On a walking robot, a deck carrying an arm stands over a lidar. This part supports the deck's left edge; a mirrored one supports the right. Datum: lidar centre on the hull's top face; x left, y rearward, z up.

1. The lidar is 38 mm square and 33.5 mm high. Its window spans z = 23.5 to 30.5, and it must see 180° ahead.
2. M3 screws come up through the hull at (28.7, −13) and (28.7, 59.5). Heads of M2 screws, 4 mm wide and 1.6 mm high, stand on the hull at (35.6, 27.4), (35.3, 52) and (38, −14.5).
3. The deck's underside is at z = 39. It is 57.4 mm wide, with M3 screws from above at (25, −16.5) and (25, 67.8).
4. With the arm loaded and turned sideways, the edge presses down with 28 N or lifts with 20 N.
5. Indoor use; 400 a year.

The lidar must look out through the very place where a support would stand. I keep the load path behind it and cut the front away.

The part is one bent sheet of 1.5 mm aluminium. Its upright has its outer face at x = 35.5, well clear of the lidar, then leans in to meet the narrower deck. Flanges at top and bottom turn inward and have 4.4 mm seats for M3 clinch nuts, since all four screws come from outside.

The view opening starts at y = 13.8. Its lower edge is at z = 21.3 there and falls toward the front, and its upper edge is at z = 31 or higher, so the whole window is free. The view runs back to atan(13.8 / 35.5) = 21° behind square, which makes 222° with both sides.

Below the opening the sheet runs on to the front foot, and above it a strip carries the front deck screw. The bottom flange is cut back to two feet about 11 mm long, one at each screw. Between them the upright ends 4 mm above the hull, which clears the two screw heads under it by 2.4 mm.

The part in build123d (millimetres):

```python
"""Left deck side. Carries the deck over the lidar, and is cut away where the lidar looks out.

The brief's datum lies at (0, -90.5, 118) here, and the axes point the same way.
"""

import math
from build123d import *

SHEET = 1.5
M3_SEAT = 4.4
LARGE = dict(nose=10.1, tail=35.1, half=12.35, face=16, band=17.5, band_half=6.3, band_end=33.5, holes=(8.3, 32.75), across=10.25, seams=(5.5, -7.5), recess=0.2)
CASE_PLATE = LARGE["face"] + SHEET  # the outside of a flat plate on a large servo
HIP_Z = 100.5
HULL_TOP = HIP_Z + CASE_PLATE
DECK_Z = 157
DECK_FRONT = -111
DECK_SCREWS = [(x, y) for x in (-25, 25) for y in (-107, -22.7)]
SIDE_X, SIDE_KNEE_Z, SIDE_TOP_X, SIDE_FLANGE_X, SIDE_FOOT_X = 35.5, 148.3, 29.3, 21.3, 24.5
SIDE_SCREWS, SIDE_OPENING = [(x, y) for x in (-28.7, 28.7) for y in (-103.5, -31)], -76.7
SIDE_WINDOWS = [[(-66, 144.5, 0.5), (-54, 144.5, 0.5), (-62.8, 132.3, 0.5), (-68.2, 139.5, 0.5)],
                [(-80, 134.2, 0.5), (-71, 136.6, 0.5), (-67.8, 131.7, 0.5), (-80, 129.8, 0.5)],
                [(-99, 128.4), (-86, 132.6, 0.5), (-86, 129.2, 0.5), (-98.6, 127.4)]]


def outline(*points):
    """A flat face through the points. A third number rounds that corner."""
    corners = []
    for before, here, after in zip(points[-1:] + points[:-1], points, points[1:] + points[:1]):
        at = Vector(*here[:2])
        if len(here) == 2:
            corners.append([at])
            continue
        back, on = (Vector(*before[:2]) - at).normalized(), (Vector(*after[:2]) - at).normalized()
        half = math.radians(back.get_angle(on)) / 2
        run, sag = here[2] / math.tan(half), here[2] / math.sin(half) - here[2]
        corners.append([at + back * run, at + (back + on).normalized() * sag, at + on * run])
    edges = []
    for corner, following in zip(corners, corners[1:] + corners[:1]):
        if len(corner) == 3:
            edges.append(Edge.make_three_point_arc(*corner))
        if (following[0] - corner[-1]).length > 1e-6:
            edges.append(Edge.make_line(corner[-1], following[0]))
    face = Face(Wire(edges))
    return face if face.normal_at().Z > 0 else -face


def bent(points, t=SHEET):
    """The section of bent sheet. The points are the corners of one face, and the metal lies to their left."""
    line = [Vector(*p) for p in points]
    lefts = [Vector(a.Y - b.Y, b.X - a.X).normalized() for a, b in zip(line, line[1:])]
    near, far = [], []
    for at, a, b in zip(line, lefts[:1] + lefts, lefts + lefts[-1:]):
        other, turn = at + (a + b) * (t / (1 + a.dot(b))), a.cross(b).Z
        radii = ((), ()) if abs(turn) < 1e-9 else ((2 * t,), (t,)) if turn > 0 else ((t,), (2 * t,))
        near.append((at.X, at.Y, *radii[0]))
        far.append((other.X, other.Y, *radii[1]))
    return outline(*near, *reversed(far))


foot_top = HULL_TOP + 2 * SHEET + 1
with BuildPart() as side:
    section = [(SIDE_FOOT_X, HULL_TOP), (SIDE_X, HULL_TOP), (SIDE_X, SIDE_KNEE_Z), (SIDE_TOP_X, DECK_Z), (SIDE_FLANGE_X, DECK_Z)]
    extrude(Plane.XZ * bent(section), amount=120)
    with BuildSketch(Plane.YZ):
        add(outline((-110, HULL_TOP), (-110, 124, 2), (-105.5, 131.4, 2), (SIDE_OPENING, 139.3, 1), (SIDE_OPENING, SIDE_KNEE_Z), (DECK_FRONT, SIDE_KNEE_Z), (DECK_FRONT, DECK_Z), (-18.3, DECK_Z), (-18.3, 147, 1),
                    (-25.5, 141, 2), (-25.5, HULL_TOP), (-36, HULL_TOP), (-36, foot_top, 0.8), (-99, foot_top, 0.8), (-99, HULL_TOP)))
        for window in SIDE_WINDOWS:
            add(outline(*window), mode=Mode.SUBTRACT)
    extrude(amount=SIDE_X, mode=Mode.INTERSECT)
    slope = Plane((SIDE_X, 0, SIDE_KNEE_Z), x_dir=(0, 1, 0), z_dir=(DECK_Z - SIDE_KNEE_Z, 0, SIDE_X - SIDE_TOP_X))
    extrude(slope * outline((SIDE_OPENING, -1), (SIDE_OPENING, 2.1, 0.6), (DECK_FRONT, 5.8), (DECK_FRONT, -1)), amount=2 * SHEET, both=True, mode=Mode.SUBTRACT)
    with BuildSketch(Plane.XY.offset(HULL_TOP)):
        with Locations(*SIDE_SCREWS[2:]):
            Circle(M3_SEAT / 2)
    extrude(amount=SHEET, mode=Mode.SUBTRACT)
    with BuildSketch(Plane.XY.offset(DECK_Z)):
        with Locations(*DECK_SCREWS[2:]):
            Circle(M3_SEAT / 2)
    extrude(amount=-SHEET, mode=Mode.SUBTRACT)

result = side.part
```
